The handwheel of a coil winder drives this shaft, which carries a sliding gear for two speeds. y is from the housing's middle plane, wheel side positive.
- Bushes, 12 mm bore: y −55 to −35, with a closed floor at −55, and y 38.9 to 58.9. End play about 0.4 mm.
- Sliding gear, 12 mm bore, 4.05 mm keyway: y 78 to 115, or 18.5 mm further in. It must stop at 115. Its M6 screw, with a 120° cone point, sits 14 mm from its inner end, 90° from the keyway, and must hold either place.
- Handwheel hub, 12 mm bore, 4.01 mm keyway: y 122 to 149, stopped at 122.
- Keys are 4 x 4 x 18.
- Loads: 5 Nm; 50 N from the hand at y 177; 354 N from the teeth at y 82.5; wheel 20 N. Up to 145 rpm.

If all the side loads act one way, they bend the shaft by about 16 Nm at the outer face of the outer bush. In a 12 mm section that is 95 MPa, which C45 carries as supplied. The shaft is turned, then ground to 11.96 mm for the bushes and gear and to 11.99 mm for the wheel, which must not rock.

The gear's keyseat lies at y 78 to 96. Those 18 mm are inside the gear in both places, so one short key serves both speeds. Two conical dimples, at y 92 and 73.5, take the screw's point and fix each place. They are 90° round from the keyseat.

Three grooves, 10 mm at the floor, take clips: one against the inner bush, one as the gear's stop at y 115 and one behind the hub. At the other bush a plain set collar needs no groove and sets the end play.

The part in build123d (millimetres):

```python
"""Crank shaft, drawn along z, which is y in the brief, from the same origin."""

from math import radians, tan
from build123d import *

GEAR_Y = 78
GEAR_W = 9
HIGH_W = 8
NEUTRAL = 1.5
SIDE_GAP = 1.5
SHIFT = GEAR_W + NEUTRAL + HIGH_W
NECK_L = SIDE_GAP + SHIFT
HIGH_Y = GEAR_Y + GEAR_W + NECK_L
RUN = 0.04
END_PLAY = 0.4
CHAMFER = 0.5
SET_SCREW_D = 6
LOCK_AT = 14
DIMPLE_R = 4.3
POINT_ANGLE = 120
DIMPLE_YS = (GEAR_Y + LOCK_AT, GEAR_Y + LOCK_AT - SHIFT)
BLIND_END = -55
SHAFT_D, SHAFT_START, HUB_Y, SHAFT_END = 12, -53, 122, 147
HUB_FIT = 0.01
BUSH_L = 20
KEY_W, KEY_L, KEY_FLOOR, KEYSEAT_W, KEY_YS = 4, 18, 3.5, 3.98, (87, 134)
CLIP_GROOVE, CLIP_T, GROOVE_W = 10, 1.2, 1.25
CLIP_YS = (BLIND_END + BUSH_L + END_PLAY / 2, HIGH_Y + HIGH_W, HUB_Y - CLIP_T)  # stops for the shaft, the sliding gear and the wheel
UP = (Align.CENTER, Align.CENTER, Align.MIN)


def radial(r, z):
    """A place on the shaft, r from its axis, with z pointing outward."""
    return Pos(r, 0, z) * Rot(Y=90)


def turned(outline):
    """A body of revolution from (diameter, z) corners."""
    with BuildPart(mode=Mode.PRIVATE) as p:
        with BuildSketch(Plane.XZ):
            Polygon([(d / 2, z) for d, z in outline], align=None)
        revolve(axis=Axis.Z)
    return p.part


def stepped(start, *steps, edge=CHAMFER):
    """The corners of a shaft with chamfered ends, from its (diameter, end) steps."""
    corners, z = [], start + edge
    for d, end in steps:
        corners += [(d, z), (d, end)]
        z = end
    return [(steps[0][0] - 2 * edge, start), *corners[:-1], (d, z - edge), (d - 2 * edge, z)]


def on_point(d):
    """A corner on the cone of the gear screw's point, from its apex."""
    return d, d / 2 / tan(radians(POINT_ANGLE / 2))


def shaft(outline, bore=0):
    """The outline, solid or round a bore with chamfered mouths."""
    z0, z1, mouth = outline[0][1], outline[-1][1], bore + 2 * CHAMFER
    return turned(outline + ([(mouth, z1), (bore, z1 - CHAMFER), (bore, z0 + CHAMFER), (mouth, z0)] if bore else [(0, z1), (0, z0)]))


CRANK_SHAFT = stepped(SHAFT_START, (SHAFT_D - RUN, HUB_Y), (SHAFT_D - HUB_FIT, SHAFT_END))

with BuildPart() as p:
    add(shaft(CRANK_SHAFT))
    with BuildSketch(*[Plane.XY.offset(y) for y in CLIP_YS]):
        Circle(SHAFT_D)
        Circle(CLIP_GROOVE / 2, mode=Mode.SUBTRACT)
    extrude(amount=GROOVE_W, mode=Mode.SUBTRACT)
    with BuildSketch(*[radial(KEY_FLOOR, y) for y in KEY_YS]):
        SlotCenterToCenter(KEY_L - KEY_W, KEYSEAT_W)
    extrude(amount=KEY_W, mode=Mode.SUBTRACT)
    with Locations(*[Rot(Z=90) * radial(DIMPLE_R, y) for y in DIMPLE_YS]):
        Cone(0, SET_SCREW_D / 2, on_point(SET_SCREW_D)[1], align=UP, mode=Mode.SUBTRACT)

result = p.part
```
